- Keeps the wave generator of a strain wave reducer from moving along its motor's shaft. A key carries the torque.
- Two per robot arm, on shafts of Ø19 and Ø14; one part must suit both. 1,200 a year.
- Datum: the shaft's end face, which lies flush with the generator's hub face.
- Shaft: M4 thread in its centre, 11 mm deep.
- Hub: three M3 threads on Ø28, 7.5 mm deep, at 60°, 180° and 300° from the keyway.
- The hub face lies at the bottom of a Ø37 recess, at least 16 mm deep.
- Axial thrust about 100 N either way, estimated; up to 5,100 rpm, in grease.

The thrust changes direction, so the washer has to tie hub and shaft together both ways. One M4 screw holds it to the shaft and three M3 screws hold it to the hub. Pushed one way, the hub bears on the washer; pushed the other way, it pulls on the three screws.

It is a plain disc, Ø36, which leaves 0.5 mm all round in the recess and 2.3 mm of metal outside the M3 holes. At 4 mm thick it leaves an M4 x 12 screw 8 mm of thread and an M3 x 10 screw 6 mm, both short of the bottom of their holes.

C45 bar is turned, drilled in a jig and blackened. A round part with evenly spaced holes needs no balancing at this speed.

The part in FreeCAD (millimetres):

```python
"""Generator washer."""

import math
import FreeCAD as App
import Part
from FreeCAD import Vector


def polar(r, angle):
    return r * math.cos(math.radians(angle)), r * math.sin(math.radians(angle))


def circle_of(d, count, start=0):
    """Evenly spaced places on a circle."""
    return [polar(d / 2, start + 360 * k / count) for k in range(count)]


CLEAR = {3: 3.4, 4: 4.5, 5: 5.5, 6: 6.6, 8: 9}
WASHER_D, WASHER_T, WASHER_HOLES = 36, 4, circle_of(28, 3, 60)


def rod(d, z0, z1, x=0, y=0):
    return Part.makeCylinder(d / 2, abs(z1 - z0), Vector(x, y, min(z0, z1)))


washer = rod(WASHER_D, 0, WASHER_T)
rims = [e for e in washer.Edges if isinstance(e.Curve, Part.Circle)]
washer = washer.makeChamfer(0.5, rims)

washer = washer.cut(rod(CLEAR[4], 0, WASHER_T))
for x, y in WASHER_HOLES:
    washer = washer.cut(rod(CLEAR[3], 0, WASHER_T, x, y))

result = washer
Part.show(result)
```
